- One half of a toy saw's swinging arm. It meets the other half at a seam in the middle of the saw disc.
- Datum: the arm's pivot, a fixed 4 mm steel pin.
- Disc: 55 mm across, 3 thick, on a 10.1 mm shaft; centre 42 forward, 25 up. Its 13 mm hub ends 2.5 from the seam.
- Handle, a separate piece 12 thick: grip centre 55 forward, 60 up.
- The other half offers two 5.4 mm screw posts: 7.6 forward, 8 up, ending at the seam; and 60.5 forward, 51 up, ending 6.1 beyond it.
- Foot: slot 20.5 wide for both halves. A ledge from 8.7 to 14 behind the pivot, 6.5 below it, stops the raised arm.
- Deck: two ribs, one for each half, stop the lowered arm. They stand 6 to 7.4 from the seam and 8 to 14 forward, and end 10.9 below the pivot.
- Return spring, 6.4 inside: 10.5 forward, bearing 6.5 below.
- Swing 20°. The handle takes 90 N upward, shared by both halves.
- 100,000 a year.

The pull on the handle sets the form. The tail bears about 10 mm behind the pivot, so 90 x 55 / 10 gives 495 N on the tail and 585 N on the pin, and each half bears half of that. So the pivot sits in a solid 9.4 mm boss the full 10 mm deep: 292 / (10 x 4) = 7 MPa. The tail bears on about 19 mm², so 248 / 19 = 13 MPa.

The half is a 2 mm ABS shell, injection moulded and drawn off the seam. The raised ring round the hub, on the outer face, is cored from the seam side, 2.2 mm deeper than the room, which leaves 2 mm. If it were solid, the wall there would be 4.2 mm thick, so it would sink and take over four times as long to cool. A pocket of 56.2 mm leaves the disc 0.6 mm where walls and posts cross its rim; under the guard's back it has 2.5 mm. The handle's lower end, of 4.4 mm radius round the upper screw, doesn't clear it: 31.9 - 4.4 - 27.5 leaves nothing, and the handle's draft adds only 0.1 mm. The shaft has about 0.2 mm of play, so the disc rubs there when it is pressed down on its work. So the disc's designer is asked for 54 mm across, which gives 0.6 mm there. The pocket here stays 56.2 mm, and then leaves 1.1 mm at the walls and posts. A boss with a bore for the shaft ends 0.2 from the disc's hub.

A collar reaches 1 mm past the seam round the lower screw post and locates the halves. The other half's upper post passes through the handle, which lies in a 6.1 mm deep pocket and is trapped.  Its edges lean 4° for the mould's shut-off. The upper screw's head is 2.16 mm high. Over a 2 mm floor its well would be only 1.9 mm deep, and the head would stand 0.26 mm out of the toy. So the floor under the head is 1.6 mm thick, which makes the well 2.3 mm deep and sinks the head by 0.14 mm. A half nose, 5.4 mm across at its root, centres the spring. The gate sits on the tail, 0.5 back from the seam.

CAD program (CadQuery, mm):

```python
"""Saw guard far. The arm's pivot lies at (14, 119); forward is -x and up is +y. The seam is z = 0, and the finished half lies on its -z side."""

import math
import cadquery as cq

WALL = 2
THIN = 1.6
DRAFT = 1
FINE = 0.6
PLAY = 0.2
SHUT_OFF = 4  # degrees that an edge leans where the mould's parting climbs along it
GATE_ROOM = 0.5  # more room at a gate, for its vestige
CLEAR, BOSS, WELL, WELL_BORE = 2.9, 5.4, 8.6, 5.6  # for 2.6 mm thread-forming screws
JOURNAL = 10
SAW_HUB = (-28, 144)
GUARD_R = 32
GUARD_HALF = 10
GUARD_RING = 13
DISC_R = 27.5  # its designer is asked for 27; the pocket suits both
DISC_T = 3
SAW_PIVOT = (14, 119)
SAW_ROOT_R = 6.5
SAW_PIN = 4
SAW_SPRING_X = 3.5
SAW_TAIL_X = 26.2
SAW_STOP_Z = SAW_PIVOT[1] - SAW_ROOT_R
SAW_HEEL = (0.5, SAW_PIVOT[1] - SAW_ROOT_R + 3, 3)
HANDLE, HANDLE_HALF = (-41, 179, 8), 6
BAND_FROM, BAND_TO, BAND_WIDTH, BAND_PROUD = 15, 76, 7, 0.9  # the raised band on the guard's back
GUARD_SCREWS = [(6.4, 127), (-46.5, 170)]


def tan(angle):
    return math.tan(math.radians(angle))


def polar(radius, angle, about=(0, 0)):
    return about[0] + radius * math.cos(math.radians(angle)), about[1] + radius * math.sin(math.radians(angle))


def outline(*corners):
    """A polygon through corners (x, y), or (x, y, radius) where they are rounded."""
    wire = cq.Wire.makePolygon([cq.Vector(*c[:2]) for c in corners], close=True)
    for x, y, radius in (c for c in corners if len(c) > 2):
        corner = cq.Workplane(wire).vertices(cq.selectors.NearestToPointSelector((x, y, 0))).val()
        wire = wire.fillet2D(radius, [corner])
    return wire


def belt(*wheels):
    """The outline of a belt laid anticlockwise round wheels (x, y, radius); a negative radius is a hollow."""
    wheels = list(wheels)
    normals = [math.degrees(math.atan2(b[1] - a[1], b[0] - a[0]) - math.acos((a[2] - b[2]) / math.dist(a[:2], b[:2])))
               for a, b in zip(wheels, wheels[1:] + wheels[:1])]
    path = cq.Workplane().moveTo(*polar(wheels[0][2], normals[-1], wheels[0]))
    for k, wheel in enumerate(wheels):
        start, end, after = normals[k - 1], normals[k], wheels[(k + 1) % len(wheels)]
        wrap = (end - start) % 360 if wheel[2] > 0 else -((start - end) % 360)
        path = (
            path.threePointArc(polar(wheel[2], start + wrap / 2, wheel), polar(wheel[2], end, wheel))
            .lineTo(*polar(after[2], end, after))
        )
    return path.close().val()


def inset(sketch, amount):
    return sketch.offset2D(-amount, "intersection")[0] if amount else sketch


def drafted(sketch, root, tip, edge=0, draft=DRAFT, wall=0):
    """The sketch drawn from height root up to tip, with draft and a rounded far edge; with wall."""
    feature = cq.Workplane(inset(sketch, wall)).toPending().extrude(tip - root - wall, taper=draft)
    if edge > wall:
        feature = feature.faces(">Z").edges().fillet(edge - wall)
    return feature.translate((0, 0, root))


def rising(sketch, root, tip, draft=FINE):
    """As drafted, but the sketch is the section at the tip."""
    return drafted(inset(sketch, -abs(tip - root) * tan(draft)), root, tip, draft=draft)


def post(at, root, tip, diameter):
    """A round post with fine draft; diameter is that at the tip."""
    length = abs(tip - root)
    plane = cq.Plane((*at, root), (0, 1, 0), (0, 0, math.copysign(1, tip - root)))
    return cq.Workplane(plane).circle(diameter / 2 + length * tan(FINE)).extrude(length, taper=FINE)


def pin(at, z0, z1, diameter):
    return cq.Workplane(cq.Plane((*at, z0), (0, 1, 0), (0, 0, 1))).circle(diameter / 2).extrude(z1 - z0)


def screw_well(at, outside, joint, floor=WALL):
    """The bore for a screw's head and shank; floor is the thickness left between the head and the joint."""
    return post(at, outside + 1, joint + floor, WELL_BORE).union(pin(at, joint + floor + 1, joint - 1, CLEAR))


def handle_plan():
    return belt(HANDLE, (*GUARD_SCREWS[1], 4.4))


def band_section(height):
    """The band's outline at a height; its rounded corners keep their centres and shrink with the draft."""
    corner = 1.2
    radius = corner - height * tan(DRAFT)
    outer = GUARD_R + BAND_PROUD - corner
    inner = GUARD_R + BAND_PROUD - BAND_WIDTH + corner
    outer_turn = math.degrees(math.asin(corner / outer))
    inner_turn = math.degrees(math.asin(corner / inner))
    outer_from, outer_to = BAND_FROM + outer_turn, BAND_TO - outer_turn
    inner_from, inner_to = BAND_FROM + inner_turn, BAND_TO - inner_turn
    arcs = [  # centre, radius, start and end angle
        (polar(outer, outer_from, SAW_HUB), radius, BAND_FROM - 90, outer_from),
        (SAW_HUB, outer + radius, outer_from, outer_to),
        (polar(outer, outer_to, SAW_HUB), radius, outer_to, BAND_TO + 90),
        (polar(inner, inner_to, SAW_HUB), radius, BAND_TO + 90, inner_to + 180),
        (SAW_HUB, inner - radius, inner_to, inner_from),
        (polar(inner, inner_from, SAW_HUB), radius, inner_from + 180, BAND_FROM + 270),
    ]
    path = cq.Workplane("XY", origin=(0, 0, height)).moveTo(*polar(radius, BAND_FROM - 90, arcs[0][0]))
    for k, (centre, r, start, end) in enumerate(arcs):
        if k == 3:
            path = path.lineTo(*polar(r, start, centre))
        path = path.threePointArc(polar(r, (start + end) / 2, centre), polar(r, end, centre))
    return path.close().val()


def guard_band():
    band = cq.Solid.makeLoft([band_section(0), band_section(GUARD_HALF + BAND_PROUD)], True)
    return cq.Workplane(obj=band).faces(">Z").edges().fillet(0.8)


def ring_plan():
    """The raised ring round the hub"""
    x, z = SAW_HUB
    return belt((x, z, 22), (x - 16, z + 9.6, 3.6), (x, z, 15.5), (x + 16, z - 9.6, 3.6))


def guard_form(wall):
    (x, z), hump = SAW_HUB, GUARD_SCREWS[1]
    plan = belt((x, z, GUARD_R), (*hump, 7.4), (-50.5, 158, 5.5), (x, z, 17.5), (-9, 123.5, -4.5), SAW_HEEL, (*SAW_PIVOT, SAW_ROOT_R), (14.5, 149, -10))
    form = drafted(plan, 0, GUARD_HALF, 2.4, DRAFT, wall)
    form = form.union(drafted(belt((-61, 166.3, 3.6), (-46, 164, 5)), 0, 5, 1.5, DRAFT, min(wall, THIN)))  # thumb lever
    if not wall:
        tail = outline(
            (SAW_PIVOT[0] + 1, SAW_STOP_Z + 0.03),
            (SAW_TAIL_X, SAW_STOP_Z + 0.03, 0.8),
            (SAW_TAIL_X, SAW_STOP_Z + 5.5, 1.5),
            (SAW_PIVOT[0] + 3, SAW_PIVOT[1] + 4.5),
        )
        spring_peg = (
            cq.Workplane("XY", origin=(SAW_SPRING_X, 0, 0))
            .polyline([(0, SAW_HEEL[1] - 6), (2.4, SAW_HEEL[1] - 5.7), (2.8, SAW_HEEL[1] - 2), (0, SAW_HEEL[1] - 2)])
            .close()
            .revolve(180, (0, 0), (0, -1))
        )
        form = (
            form.union(guard_band())
            .union(drafted(ring_plan(), GUARD_HALF - 0.5, GUARD_RING - 0.8, 1.8, 12))
            .union(drafted(tail, 0, GUARD_HALF - 2.6))  # the tail that stops the arm
            .union(spring_peg)
        )
    return form


HANDLE_JOINT = HANDLE_HALF + 0.1

low, top = GUARD_SCREWS
room = (
    guard_form(WALL)
    .union(drafted(ring_plan(), GUARD_HALF - WALL - 0.5, GUARD_RING - 0.8, 0, 12, WALL))  # cores out the ring
    # bosses
    .cut(post(low, 12, 0, WELL))
    .cut(post(SAW_HUB, 12, DISC_T / 2 + 1.2, JOURNAL + 3.8))
    .cut(post(top, 12, 0, 12))
    .cut(post(SAW_PIVOT, 12, 0, 9.4))
)
gate = (
    cq.Workplane("XY", origin=(SAW_TAIL_X - 2, SAW_STOP_Z - 1, -1))
    .box(3, SAW_ROOT_R + 3, GATE_ROOM + 1, centered=False)
)
shell = (
    guard_form(0)
    .cut(room)
    .cut(pin(SAW_HUB, -1, DISC_T / 2 + 0.8, 2 * DISC_R + 1.2))
    .cut(rising(inset(handle_plan(), -PLAY), -0.1, HANDLE_JOINT, SHUT_OFF))
    .cut(post(SAW_PIVOT, 0, 12, SAW_PIN + 0.15))
    .cut(drafted(belt((19, 116.6, 1.3), (21.6, 116.6, 1.1)), 0, GUARD_HALF - 5))  # cores out the tail
    .cut(gate)  # sets the gate back from the seam
    .union(pin(low, -1, 0, WELL))
    .cut(post(SAW_HUB, 0, 14, JOURNAL + 0.2))
    .cut(screw_well(low, GUARD_HALF, 0))
    .cut(pin(low, -2, 0, BOSS + 0.3))
    .cut(screw_well(top, GUARD_HALF, HANDLE_JOINT, THIN))  # the thin floor sinks the upper screw's head
)

result = shell.mirror("XY")
```
